- **Job:** one of two side walls of a wooden toy caterpillar's front half. It carries the drive and shows the animal's head, feelers and front body.
- **Datum:** crankshaft centre; x forward, y up.
- **Shafts, all 2 mm steel:** crankshaft (0, 0), front axle (39.5, -7.5), hinge rod (-25.2, 13.8). All turn at up to 160 rpm or rock.
- **Cross boards:** two, each with a tab 10 mm high, 2.5 mm thick and 2.2 mm long. Tab centres (14, 12.5) and (41.7, 12.5). A screw enters each tab's end and spreads it in height.
- **Accuracy:** the boards hold a motor whose worm meshes with a gear on the crankshaft. Their distance may close by about 0.1 mm.
- **Sideways room:** a pulley runs 2.8 mm outside the plate's inner face.
- **Load:** 38 N on the crankshaft's bearing when a hand leans on the toy.
- **Floor:** 15 mm below the front axle, with the plate tilted 16° to 35° nose down.
- **Number:** 40,000 a year, for indoor use.

Everything here lies in one plane: an outline, three bearings and two tab joints. That suits 2.5 mm plywood cut by laser, which leaves 0.3 mm to the pulley and lets the screw heads clamp on wood, as the tabs end 0.3 mm below the face.

The worm's distance decides the slots. They are exactly 10 mm high, so the spread tabs jam against both ends. Across the tab they are 2.75 mm wide, which lets boards of varying thickness in.

The crankshaft hole is 2.2 mm, since its play adds to the mesh error. Axle and hinge get 2.3 mm. The wood itself is the bearing: 38 N / (2 x 2.5 mm²) = 8 MPa.

The outline is two body lobes and a head in smooth curves, with two feelers that end in 8.8 mm discs. Every cut goes straight through, so one plate serves left and right.

The model, in build123d:

```python
"""Front plate."""

from build123d import *

PLY = 2.5
TAB = 10
SLOT_PLAY = 0.25
SHAFT_HOLE = 2.3
CRANKSHAFT_HOLE = 2.2
FRONT_AXLE = (39.5, -7.5)
HINGE = (-25.2, 13.8)
WORM_CENTRES = 12.5  # held without setting: the motor is tight in the bulkheads, and their tabs are tight along their slots
NOSE_BULKHEAD = 14
MOTOR_PLAY = 0.2
NECK_TOP, NECK_FOOT, CHIN, NAPE_FOOT = (0.5, 17.5), (6.5, -9), (51.5, 15), (28.5, 26.5)  # where the lobes meet
FEELER_ROOTS = [(54, 58), (47.5, 57.5), (32, 46.5), (30.5, 43.5)]
SHOULDER_LOBE = [NECK_TOP, (-5.5, 22.5), (-13, 24.5), (-22, 22), (-28, 15), (-29.5, 7), (-26, -3.5), (-19, -11), (-10, -15), (-1, -14.5), NECK_FOOT]
BELLY = [NECK_FOOT, (12, -11.5), (19, -13.5), (32, -15), (42.5, -12), (47.5, -4), (49.5, 5), CHIN]  # behind the wheel
CHEEK = [CHIN, (62.5, 19.5), (71, 26.5), (74.5, 36.5), (73, 45), (68, 52.5), (61, 57), FEELER_ROOTS[0]]
FRONT_FEELER = [FEELER_ROOTS[0], (47.5, 66), (39, 70.5)], [(38, 66.5), (43.5, 62.5), FEELER_ROOTS[1]]
BROW = [FEELER_ROOTS[1], (39, 53), FEELER_ROOTS[2]]
REAR_FEELER = [FEELER_ROOTS[2], (27, 49.5), (21, 50.5)], [(21, 46.5), (26, 45.5), FEELER_ROOTS[3]]
NAPE = [FEELER_ROOTS[3], (28, 35), NAPE_FOOT]
NECK_LOBE = [NAPE_FOOT, (19.5, 28.5), (9.5, 26), NECK_TOP]
KNOBS, KNOB_R = [(35.6, 69.2), (18, 49)], 4.4
MOTOR_L = 25
MOTOR_FACE = NOSE_BULKHEAD + PLY / 2
TAIL_BULKHEAD = MOTOR_FACE + MOTOR_L + MOTOR_PLAY + PLY / 2

with BuildPart() as plate:
    with BuildSketch():
        with BuildLine():
            for lobe in (SHOULDER_LOBE, BELLY, CHEEK, NECK_LOBE):
                Spline(*lobe)
            for arc in (*FRONT_FEELER, BROW, *REAR_FEELER, NAPE):
                ThreePointArc(*arc)
            for up, down in (FRONT_FEELER, REAR_FEELER):
                Line(up[-1], down[0])
        make_face()
        with Locations(*KNOBS):
            Circle(KNOB_R)
        Circle(CRANKSHAFT_HOLE / 2, mode=Mode.SUBTRACT)
        with Locations(FRONT_AXLE, HINGE):
            Circle(SHAFT_HOLE / 2, mode=Mode.SUBTRACT)
        with Locations((NOSE_BULKHEAD, WORM_CENTRES), (TAIL_BULKHEAD, WORM_CENTRES)):
            Rectangle(PLY + SLOT_PLAY, TAB, mode=Mode.SUBTRACT)  # the screw wedges the slit tab against both ends
    extrude(amount=PLY, dir=(0, 0, 1))

result = plate.part
```
